Design the turning handle for a charcoal grill's fuel door: a quarter turn moves a latch tongue behind the door.

Measure from the door's outside face, inwards positive. The shaft runs in a 10.2 mm bush from 0.8 to 19.1. The tongue is a channel that sits against the bush's inner end and reaches to 36. A 4 mm spring pin, 24 long, crosses channel and shaft at 29. A collar with a 10.1 mm bore is welded on outside, between −2.8 and −0.8.

A coiled wire grip about 82 mm long is welded on, its end coils lying on the handle. It starts 3 mm from the free end and swells to 29 mm in diameter. The user wears a thick glove and the door is hot. Outdoors, 20,000 a year.

The bush, collar and grip all want one round bar, so the handle is a single 10 mm rod of S235 with one bend. It is cut, bent and cross-drilled, then chromed once collar and grip are welded on.

The shaft runs from 37 mm inside, just past the channel, to a corner 34 mm outside the door. The 4 mm cross hole at 29 keeps 6 mm of steel between itself and the end.

From the corner a 100 mm lever slopes down and away from the door, 55° below the shaft's line. Its free end stands 91 mm out, so a glove on the grip clears the hot sheet. The bend has a 15 mm radius and uses up 8 mm of each leg. That leaves 92 mm straight, enough for the grip. Both ends have 1 mm chamfers, so bush, collar and grip slide on.

The model, in FreeCAD:

```python
"""Door handle."""

from math import cos, radians, sin, tan
import FreeCAD as App
import Part
from FreeCAD import Vector

ROD = 10
ROD_BEND = 15
HANDLE_IN, HANDLE_OUT, HANDLE_ARM, HANDLE_ANGLE = 37, 34, 100, 55
KEY_AT = 29
KEY = 4

angle = radians(HANDLE_ANGLE)
setback = ROD_BEND * tan(angle / 2)

start = Vector(HANDLE_IN, 0, 0)
bend_start = Vector(-HANDLE_OUT + setback, 0, 0)
bend_middle = bend_start + Vector(
    -ROD_BEND * sin(angle / 2), 0, -ROD_BEND * (1 - cos(angle / 2))
)
bend_end = Vector(-HANDLE_OUT - setback * cos(angle), 0, -setback * sin(angle))
end = Vector(-HANDLE_OUT - HANDLE_ARM * cos(angle), 0, -HANDLE_ARM * sin(angle))

HANDLE_PATH = Part.Wire(
    [
        Part.LineSegment(start, bend_start).toShape(),
        Part.Arc(bend_start, bend_middle, bend_end).toShape(),
        Part.LineSegment(bend_end, end).toShape(),
    ]
)

key_hole = Part.makeCylinder(
    KEY / 2, 2 * ROD, Vector(KEY_AT, -ROD, 0), Vector(0, 1, 0)
)

profile = Part.Wire([Part.Circle(start, Vector(-1, 0, 0), ROD / 2).toShape()])
handle = HANDLE_PATH.makePipeShell([profile], True, False)
end_edges = [
    edge
    for face in handle.Faces
    if isinstance(face.Surface, Part.Plane)
    for edge in face.Edges
]
handle = handle.makeChamfer(1, end_edges).cut(key_hole)

result = handle
Part.show(result)
```
